The operator of a chiller reads a display and presses six keys on its control panel. This piece is the front that frames them.

- Datum: middle of the panel's cut-out, 152 × 108 mm, which it must cover. M3 threads lie at ±83, ±56.
- Display: visible area 73 × 39 mm, centred at (−5, 15.5), behind a glued window.
- Keys, moving 0.3 mm: four of 11.5 × 11.5 at x −56.5, −27.9, 0.7, 29.3, y −28.5; two of 14.5 × 11.5 at (62, 33) and (62, 0).
- Two light pipes of 4.06 mm at (−54, 23) and (−54, 7.5), held without glue.
- Key caps reach 3.2 mm above the panel's face and must stand proud.
- Wiped with damp cloths; 600 a year.

At 600 a year a moulded front would have to repay its mould, so this is a flat plate, laser-cut from 2 mm DC01 steel and powder-coated blue against damp cloths.

It measures 180 × 130 mm with 5 mm corners. That overlaps the cut-out by 14 mm at the sides and 11 mm above and below, and puts the 3.4 mm screw holes 7 mm from the side edges. At 2 mm thickness the key caps still stand 1.2 mm proud.

Each key opening is 0.8 mm larger than its cap. The coat takes about 0.1 mm a side, which leaves 0.3 mm for the key to move freely. The display opening is cut to the visible area, so the plate hides the module's rim and leaves a land behind for the window's glue. The light-pipe holes are reamed to 4 mm after coating, since the coat would narrow them to 3.8 mm. At 4 mm they are 0.06 mm under the pipes, which then hold by their press fit.

The part in FreeCAD (millimetres):

```python
"""Fascia."""

import FreeCAD as App
import Part
from FreeCAD import Vector

CLEAR = {3: 3.4, 4: 4.5, 5: 5.5, 6: 6.6, 8: 9}
FASCIA = (180, 130)
FASCIA_T = 2
FASCIA_HOLES = (166, 112)
DISPLAY_AT = (-5, 15.5)
DISPLAY_VIEW = (73, 39)
LAMPS = [(-54, 23), (-54, 7.5)]
LAMP_HOLE = 4
SMALL_KEY, SMALL_KEYS = (11.5, 11.5), [(-56.5 + 28.6 * k, -28.5) for k in range(4)]
LARGE_KEY, LARGE_KEYS = (14.5, 11.5), [(62, 33), (62, 0)]


def rounded_plate(wide, high, radius, at=(0, 0)):
    """A plate of the fascia's thickness, centred on at, with round corners."""
    x, y = at
    box = Part.makeBox(wide, high, FASCIA_T, Vector(x - wide / 2, y - high / 2, 0))
    corners = [e for e in box.Edges if e.BoundBox.ZLength > FASCIA_T / 2]
    return box.makeFillet(radius, corners)


fascia = rounded_plate(*FASCIA, 5)

openings = [rounded_plate(*DISPLAY_VIEW, 1, DISPLAY_AT)]
for x, y in LAMPS:
    openings.append(Part.makeCylinder(LAMP_HOLE / 2, FASCIA_T, Vector(x, y, 0)))
for (wide, high), places in ((SMALL_KEY, SMALL_KEYS), (LARGE_KEY, LARGE_KEYS)):
    for at in places:
        openings.append(rounded_plate(wide + 0.8, high + 0.8, 2.4, at))
for x in (-FASCIA_HOLES[0] / 2, FASCIA_HOLES[0] / 2):
    for y in (-FASCIA_HOLES[1] / 2, FASCIA_HOLES[1] / 2):
        openings.append(Part.makeCylinder(CLEAR[3] / 2, FASCIA_T, Vector(x, y, 0)))

result = fascia.cut(openings)
Part.show(result)
```
